Inside a robot's spring balancer, a slender coil spring must be kept straight while it works. It is 540 mm long when free, 88 mm outside and 68 inside, and is squeezed between 495 and about 300 mm. The guide hangs under the piston and moves with it. Taking the underside of the piston's 66 mm hub as zero, two clearance holes for M5 screws, on a 49 mm circle, come down through it, and the screws reach 13 mm further. A chromed 30 mm rod, fixed to the piston, passes through the middle. At the end of the stroke the lower cap's hub comes up to 243 mm. The coils rub along the guide at every stroke. Two hundred a year are needed.

At 540 mm free length on a 78 mm mean diameter, the spring has a slenderness of 6.9 and would bow sideways under load. A mandrel inside it stops that.

The coils slide on it all day, so I choose acetal, which runs on steel with little grease and does not score the spring or the chrome. The outside is 66 mm, 1 mm clear of the coils all round. The bore is 32 mm, 1 mm clear of the rod. That leaves a 17 mm wall, with the 49 mm screw circle in its middle and room for two M5 threads, 16 mm deep.

At 215 mm long it stays 28 mm short of the lower hub at the end of the stroke, so it never becomes a stop. It is sawn from hollow rod with a thicker wall, turned to 66 mm, bored to 32 mm, chamfered at the lower end and tapped at the upper one.

The lower outer edge has a 3 mm chamfer at 45 degrees. Coils pass over it at every stroke, and on a square edge a coil that sits more than 1 mm to one side can catch and shave it. The chamfer widens that gap to 4 mm at the tip, and leads the coil onto the guide.

CAD program (CadQuery, mm):

```python
"""Spring guide. Its lower end is on z = 0; the tapped end, at z = 215, goes up against the piston's hub."""

import cadquery as cq

PITCH = 0.8
SPRING_GUIDE = 66
GUIDE_L = 215
GUIDE_WALL = 17
GUIDE_CHAMFER = 3  # at 45 degrees on the lower outer edge, which the coils pass at every stroke
GUIDE_SCREWS = [(49 / 2, 0), (-49 / 2, 0)]


def tap_drill(d, depth):
    """Diameter and depth of the hole under a thread."""
    return round(d - PITCH + 0.01, 1), depth + 3 * PITCH


bore = SPRING_GUIDE - 2 * GUIDE_WALL
core, deep = tap_drill(5, 16)

result = (
    cq.Workplane("XY")
    .circle(SPRING_GUIDE / 2)
    .circle(bore / 2)
    .extrude(GUIDE_L)
    .faces("<Z")
    .edges(cq.selectors.RadiusNthSelector(-1))
    .chamfer(GUIDE_CHAMFER)
    .faces(">Z")
    .workplane(origin=(0, 0, GUIDE_L))
    .pushPoints(GUIDE_SCREWS)
    .cboreHole(core, 5, 16, deep)
)
```
